Beer leaves a keg coupler through a check valve: a loose 10 mm ball on a 60° cone. We need the piece that keeps the ball in its chamber and out of the hose.

Measured down from the top face of the tube: the mouth is 13.3 mm in diameter to 6.65 mm, then widens at 45° to 14 mm at 7 mm. The 14 mm chamber runs to 18.5 mm, where the cone begins. At rest the ball's centre is at 20.6 mm, and it should lift 7 mm. A rubber washer with an 11 mm hole is pressed on the top face, so nothing may stand above it. Beer must flow past freely. The only load is the ball, pushed up by the flow. Staff take the piece out to clean it. Food contact, line cleaner, 20,000 a year.

Flow wants as little material as possible in the way, so the retainer is a three-armed star, 2 mm thick, with a leg under each arm. Each leg is 2.4 mm wide, and beer passes between them. Polypropylene suits food and cleaner and gives the legs some spring; it is moulded in one piece.

The legs stand on the cone, which sets the height and leaves the star flush with the top face. Inside they leave 0.3 to 0.4 mm round the ball, widening downward for the mould, and guide it. A 2 mm peg in the middle reaches down to 8.6 mm and stops the ball after 7 mm of lift.

Small barbs, 13.9 mm across, snap in under the 13.3 mm mouth. Their backs slope at 45°, so the piece can be pulled out again, with about 10 N by estimate. That holds less firmly than a square ledge, but the washer also covers the ends of the arms.

The model, in FreeCAD:

```python
"""Ball retainer. A star whose peg keeps the ball out of the hose. Its three legs guide the ball, stand on the seat's cone and snap in. z runs up from the top face of the tube; CHAMBER_Z and BALL_Z run up from the tube's foot, PROBE_L below."""

import math
import FreeCAD as App
import Part
from FreeCAD import Vector

PROBE_L = 121
SEAT_ANGLE = 30
CHAMBER_D = 14
CHAMBER_Z = 102.5
BALL_D = 10
BALL_LIFT = 7
MOUTH_D, SNAP_DEPTH, SNAP_H, RETAINER_H, LEG_W = 13.3, 7, 0.3, 2, 2.4  # the ball retainer snaps in under the chamber's mouth; about 10 N pull it out for cleaning
SEAT_SLOPE = math.tan(math.radians(SEAT_ANGLE))
BALL_Z = CHAMBER_Z - CHAMBER_D / 2 / SEAT_SLOPE + BALL_D / 2 / math.sin(math.radians(SEAT_ANGLE))

LEG_IN, LEG_OUT = BALL_D / 2 + 0.2, MOUTH_D / 2 - 0.1

peg, heel = BALL_Z + BALL_LIFT + BALL_D / 2 - PROBE_L, LEG_OUT - 0.15
sole = CHAMBER_Z - PROBE_L - (CHAMBER_D / 2 - heel) / SEAT_SLOPE
barb = [(LEG_OUT, SNAP_H + 0.1 - SNAP_DEPTH), (MOUTH_D / 2 + SNAP_H, -SNAP_DEPTH), (MOUTH_D / 2 + SNAP_H, -SNAP_DEPTH - 0.3), (LEG_OUT, -SNAP_DEPTH - 1.8)]

origin, axis = Vector(0, 0, 0), Vector(0, 0, 1)
draft = math.tan(math.radians(0.6))

# revolved profile, drawn on the -x side so that its seam stays clear of the leg along +x
profile = [(0, 0), (LEG_OUT - 0.1, 0), *barb, (heel, sole), (LEG_IN + 0.2, sole), (LEG_IN, -RETAINER_H), (0, -RETAINER_H), (0, 0)]
body = Part.Face(Part.makePolygon([Vector(-x, 0, z) for x, z in profile])).revolve(origin, axis, 360)
inner_edge = [
    e for e in body.Edges
    if isinstance(e.Curve, Part.Circle) and abs(e.Curve.Center.z + RETAINER_H) < 1e-6
]
body = body.makeFillet(0.5, inner_edge)

# one leg, widest at the snap and narrowing up and down
root = LEG_W / 2 / math.sqrt(3)  # the sides of neighbouring legs meet here
reach = SNAP_DEPTH - sole
wide, narrow = LEG_W / 2, LEG_W / 2 - reach * draft
section = [
    (-wide, -SNAP_DEPTH),
    (-narrow, -SNAP_DEPTH + reach),
    (narrow, -SNAP_DEPTH + reach),
    (wide, -SNAP_DEPTH),
    (narrow, -SNAP_DEPTH - reach),
    (-narrow, -SNAP_DEPTH - reach),
    (-wide, -SNAP_DEPTH),
]
leg = Part.Face(Part.makePolygon([Vector(root, y, z) for y, z in section])).extrude(Vector(CHAMBER_D / 2, 0, 0))
leg = leg.common(body)
legs = [leg.rotated(origin, axis, angle) for angle in (0, 120, 240)]

# triangular hub between the legs, its corners hollowed by cones that run into the drafted sides
corners = [(root, wide), (-2 * root, 0), (root, -wide), (root, wide)]
hub = Part.Face(Part.makePolygon([Vector(x, y, -RETAINER_H) for x, y in corners])).extrude(Vector(0, 0, RETAINER_H))
cone_h = SNAP_DEPTH + 1
cone = Part.makeCone(0, cone_h * draft, cone_h, Vector(root, wide, -SNAP_DEPTH))
for angle in (0, 120, 240):
    hub = hub.cut(cone.rotated(origin, axis, angle))

pin = Part.makeCone(0.9, 1, -RETAINER_H - peg, Vector(0, 0, peg))

retainer = hub.multiFuse(legs + [pin]).removeSplitter()

result = retainer
Part.show(result)
```
